The fixed lower ends of a scissor lift turn in two forks on a 12 mm steel base plate. Design one cheek of a fork; four are used in each machine, 480 a year. The datum is the pivot's centre.

- The pivot pin is 25 mm in diameter and lies 31 above the base plate.
- The base plate may be slotted, but it lies on frame tubes, so nothing may come out underneath.
- Worst load on one cheek: 24 kN along the machine, with the payload off centre.
- The pin is kept from turning by a small plate with one M5 screw into the cheek, 25 from the pivot and 35 degrees below the horizontal, toward the rear.
- The frame is too large to be machined after welding, yet the two cheeks' holes must line up.

Since nothing can be bored after welding, the hole has to be finished first and the plate has to place itself. I cut the cheek from 15 mm S355 by laser and bore its eye to 25.25. The quarter millimetre of play lets a mandrel through both cheeks line them up while they are welded.

A tenon 50 wide drops into a slot in the base. It is 11 long in 12 mm plate, so it stays clear of the tubes below.

The foot is 80 long in the direction of the load. 24 kN x 31 mm on 15 x 80²/6 gives 47 MPa. The pin presses on the eye with 24 000 / (25 x 15) = 64 MPa. The head has a radius of 29, and its sides run down to the wider foot. The keeper's M5 hole lies in that wider part.

The part in build123d (millimetres):

```python
"""Base lug, drawn lying flat: the pivot's centre is the origin, x points to the machine's rear and y up."""

from math import cos, radians, sin
from build123d import *

CUT = Mode.SUBTRACT


def polar(r, angle):
    return r * cos(radians(angle)), r * sin(radians(angle))


DECK_Z, DECK_T = 405, 4
DECK_TOP = DECK_Z + DECK_T
BEAM_H = 100
BEAM_TOP = DECK_TOP + BEAM_H
BASE_T = 12
BASE_TOP = BEAM_TOP + BASE_T
ROLLER_D = 62
ARM_END_R = 29
PIVOT_D = 25
LUG_T = 15
LUG_W = 80
LUG_HOLE = PIVOT_D + 0.25
LUG_TENON = 50
KEEPER_REACH = 25
KEEPER_ANGLE = 35
LOW_Z = BASE_TOP + ROLLER_D / 2


def outline(points, radii=None):
    """A flat face through points; radii rounds all its corners, or those listed by number."""
    face = Face(Wire.make_polygon([Vector(*p) for p in points]))
    if face.normal_at().Z < 0:
        face = Face(Wire.make_polygon([Vector(*p) for p in points[::-1]]))
    for k, r in radii.items() if isinstance(radii, dict) else enumerate([radii] * len(points) if radii else []):
        face = face.fillet_2d(r, [face.vertices().sort_by_distance(Vector(*points[k]))[0]])
    return face


def rectangle(x0, x1, y0, y1, r=None):
    return outline([(x0, y0), (x1, y0), (x1, y1), (x0, y1)], r)


def drill(d, depth, places):
    """Holes that run in from each place."""
    with Locations(*places):
        Cylinder(d / 2, depth, align=(Align.CENTER, Align.CENTER, Align.MAX), mode=CUT)


reach = LOW_Z - BASE_TOP
tenon = BASE_T - 1

with BuildPart() as eye:
    with BuildSketch():
        Circle(ARM_END_R)
        add(outline([(-LUG_W / 2, -reach), (LUG_W / 2, -reach), polar(ARM_END_R, 15), polar(ARM_END_R, 165)]))
        add(rectangle(-LUG_TENON / 2, LUG_TENON / 2, -reach - tenon, -reach))
        Circle(LUG_HOLE / 2, mode=CUT)
    extrude(amount=LUG_T / 2, both=True)
    drill(5, LUG_T, [Pos(*polar(KEEPER_REACH, -KEEPER_ANGLE), LUG_T / 2)])

result = eye.part
```
